- This part carries a silicon pressure die and separates the air at its front from a dry electronics room.
- Datum: its front face, on the axis. The die sits there on a borosilicate 3.3 support, 4 x 5 mm, 1.4 mm high in all.
- Kovar shell round it: bore 7.4 mm, reaching 2.5 mm ahead of the datum and 3 mm behind it, where a ledge narrows to 6.2 mm.
- Through it pass four live Kovar pins, 0.5 mm, on a 2.4 x 3.6 mm rectangle, and one Kovar tube, 2.0 mm, in the centre.
- It must insulate the pins and seal to all this metal, under 1e-6 mbar l/s, for good.
- Pressure difference 68 kPa; -40 to +70 °C.
- Needed: 1,000 a year.

The disc has to insulate, seal to Kovar and shrink like the die's support. Borosilicate 3.3 is the support's own glass, so the joint between the two sees no mismatch.

It starts as a pressed preform, and a furnace fuses it to the bare, oxidised metal. The preform slips into place: 7.35 mm in the 7.4 mm bore, and every hole 0.05 mm over its pin or tube.

At 3 mm thick it fills the bore from the ledge to the die's seat. Pressure hardly loads it: 0.068 MPa on 42 mm² is 2.9 N, spread over a rim of 69 mm². The stress that matters is left by cooling, since the Kovar pins shrink more than the glass and pull on it. The shell's squeeze has to outweigh that, which needs testing.

Between the pin holes and the tube hole 0.86 mm of glass remains.

The part in build123d (millimetres):

```python
"""Header glass. Built forward from its rear face at z = 0: the datum, its front face, is at z = 3."""

from build123d import *

SLIP = 0.05  # play of the preform in the bore, and round pins and tube, in diameter
HEADER_BORE = 7.4
GLASS_T = 3
LEAD_D = 0.5
LEAD_PITCH = (2.4, 3.6)  # unequal, which keys die and board; half a turn leaves the signal's sign as it is
HEADER_TUBE_D = 2

with BuildPart() as glass:
    with BuildSketch():
        Circle((HEADER_BORE - SLIP) / 2)
        Circle((HEADER_TUBE_D + SLIP) / 2, mode=Mode.SUBTRACT)
        with GridLocations(*LEAD_PITCH, 2, 2):
            Circle((LEAD_D + SLIP) / 2, mode=Mode.SUBTRACT)
    extrude(amount=GLASS_T)

result = glass.part
```
